Coil strip, 1 mm thick and 110 to 110.6 wide, enters a stamping die between two of these, and they keep it straight and stop it rising. One pattern has to serve both sides, turned half round, so 24 are needed a year. Take y from the strip's centre line and x along the strip from the guide's middle. The guide sits on the flat hardened die face, which has clearance holes for M6 screws at (±14, 78) and 6 mm dowel holes at (±14, 65). Lifters carry the strip with its underside 4.5 mm above that face. A moving plate passes 28 mm from the guide's middle on the die's side. Strip edges are sharp, and a new end is pushed in by hand.

Sharp strip edges would soon groove soft steel, so this is O1, milled, hardened to 56 HRC and ground.

The side wall stands at y = 55.4, which leaves the widest strip 0.1 mm a side. A lip reaches 4 mm in over the edge. Its underside is 6.5 mm above the die face, 1 mm over the top of the raised strip: close enough to hold it down, with room to slide. The lip is 4.5 thick, so the guide is 11 mm high.

Both ends flare back to catch a new strip, the lip by 7 mm over 14 mm of length and the wall by 3 over 6. Turning the piece half round for the other side swaps its ends, so one flare would face the wrong way on one of them.

It is 48 mm long, which leaves 4 mm to the moving plate. The dowels sit nearer the strip than the screws, and fix the wall's place.

CAD program (build123d, mm):

```python
"""Stock guide."""

from build123d import *

def rect(x0, x1, y0, y1):
    return [(x0, y0), (x1, y0), (x1, y1), (x0, y1)]


CLEAR = {6: 6.6, 8: 9, 10: 11}
STRIP_W = 110
PUNCH_R = 1
GUIDE_Y = STRIP_W / 2 + 0.4  # slit coil may be 0.6 over its width
GUIDE_L = 48
GUIDE_W = 32
GUIDE_T = 11
LIP = 4
LIP_T = 4.5
LEAD_IN = 3
GUIDE_SCREWS, GUIDE_DOWELS = ([(-14, y), (14, y)] for y in (78, 65))


def outline(points, radius=0, grow=0):
    """A polygon, grown or shrunk all round, with rounded corners."""
    with BuildSketch() as sketch:
        Polygon(*points, align=None)
        if grow:
            offset(amount=grow, kind=Kind.INTERSECTION)
        if radius:
            fillet(sketch.vertices(), radius + grow)
    return sketch.sketch


def holes(spots, d, z, depth):
    """Upright holes from level z: upward, or downward if the depth is negative."""
    with Locations(*[(x, y, z + depth / 2) for x, y in spots]):
        Cylinder(d / 2, abs(depth), mode=Mode.SUBTRACT)


def windows(shapes, height, radius=PUNCH_R, grow=0, z=0):
    for points in shapes:
        extrude(Pos(Z=z) * outline(points, radius, grow), height, dir=(0, 0, 1), mode=Mode.SUBTRACT)


def guide_plan():
    x, lip, back = GUIDE_L / 2, GUIDE_Y - LIP, GUIDE_Y + GUIDE_W
    flare = LIP + LEAD_IN
    return outline([(flare * 2 - x, lip), (x - flare * 2, lip), (x, lip + flare), (x, back), (-x, back), (-x, lip + flare)])


with BuildPart() as part:
    extrude(guide_plan(), GUIDE_T)
    windows([rect(-GUIDE_L, GUIDE_L, 0, GUIDE_Y)], GUIDE_T - LIP_T, 0)
    holes(GUIDE_SCREWS, CLEAR[6], 0, GUIDE_T)
    holes(GUIDE_DOWELS, 6, 0, GUIDE_T)

result = part.part
```
